This part closes the underside of a small melting furnace's round steel chamber and carries what stands in it. The datum is the centre of its underside, with x to the right and y to the rear.

- Chamber wall: 177.4 mm outside, 1.2 mm steel, its lower edge level with the datum.
- Supports: four ceramic spacers, 15 mm across, at (±56, ±56), each with an M4 screw from below.
- Earth: an M4 lug screwed on from below at (38, 66).
- Heater leads in 7 mm sheaths pass at (-68.8, ±10.1), and 6 mm temperature sensors at (0, ±41).
- Inside lies a fibre board, with pockets 10 mm wide and 5 mm deep over the five screws.
- Load: less than 122 N, the weight of the whole furnace with 3 kg of gold.
- Heat: up to an estimated 245 °C.
- Output: 3,000 a year.

Everything here lies in one plane, so a flat disc is enough: laser-cut steel with no bends. It lies inside the chamber wall, flush with its lower edge, where one seam welds the two. The wall's bore is 175 mm (177.4 - 2 × 1.2), and a disc of that size would have no play and might not go in. It is therefore cut to 174.8 mm, which leaves 0.1 mm all round for the seam to close. The spacers end only 0.8 mm from the wall's bore (87.5 - 79.2 - 7.5), so the seam must be ground flush there, or they would stand on its bead. It has the wall's thickness of 1.2 mm, so both sides of the seam melt alike. Silicone paint stands the heat, with the earth point masked.

An M4 thread has a 0.7 mm pitch, so the sheet would hold fewer than two turns. The five screw holes are therefore 5.4 mm, for clinch nuts pressed in from inside. The screws pull them tighter into the sheet, and their 2 mm height disappears in the board's pockets.

Shared evenly, the four supports carry less than 31 N each (122 / 4). They stand 79 mm from the centre, only 8 mm from the wall, so the wall's weight hardly bends the disc.

Leads and sensors share one hole size, 9 mm. That leaves 1 mm round a sheath and 1.5 mm round a sensor.

CAD program (FreeCAD, mm):

```python
"""Shell bottom."""

import FreeCAD as App
import Part
from FreeCAD import Vector

T = 1.2
CLINCH = {3: (4.2, 6.3, 1.5), 4: (5.4, 7.9, 2), 6: (8.7, 11, 4)}  # hole, body, height
LEAD_HOLE = 9
EARTH_AT = (38, 66)
CHAMBER_SCREWS = 112
SHELL_D = 177.4
SHELL_PLAY = 0.1  # all round, between the disc and the wall's bore
CARRIER_D = 103
RIB_R = 41
BLANKET = 12
COIL_GAP = 20
TAIL_R = 2
COIL_START = 180 + COIL_GAP / 2
LEAD_R = CARRIER_D / 2 + 1.5 * BLANKET  # the leads run down in the middle one of three layers of fibre blanket round the heater
ANCHORS = [(COIL_START, -TAIL_R), (-COIL_START, TAIL_R)]  # of the short and the long lead: angle, sideways offset
PROPS = [(i * CHAMBER_SCREWS / 2, j * CHAMBER_SCREWS / 2) for i in (-1, 1) for j in (-1, 1)]
LEADS = [tuple(App.Rotation(Vector(0, 0, 1), angle).multVec(Vector(LEAD_R, offset, 0)))[:2]
         for angle, offset in ANCHORS]
PROBES = [(0, -RIB_R), (0, RIB_R)]  # for the controller and for the limiter


def holes(d, places):
    return [Part.makeCylinder(d / 2, T + 2, Vector(x, y, -1)) for x, y in places]


bottom = Part.makeCylinder(SHELL_D / 2 - T - SHELL_PLAY, T)
bottom = bottom.cut(holes(CLINCH[4][0], [*PROPS, EARTH_AT]))
bottom = bottom.cut(holes(LEAD_HOLE, LEADS + PROBES))

result = bottom
Part.show(result)
```
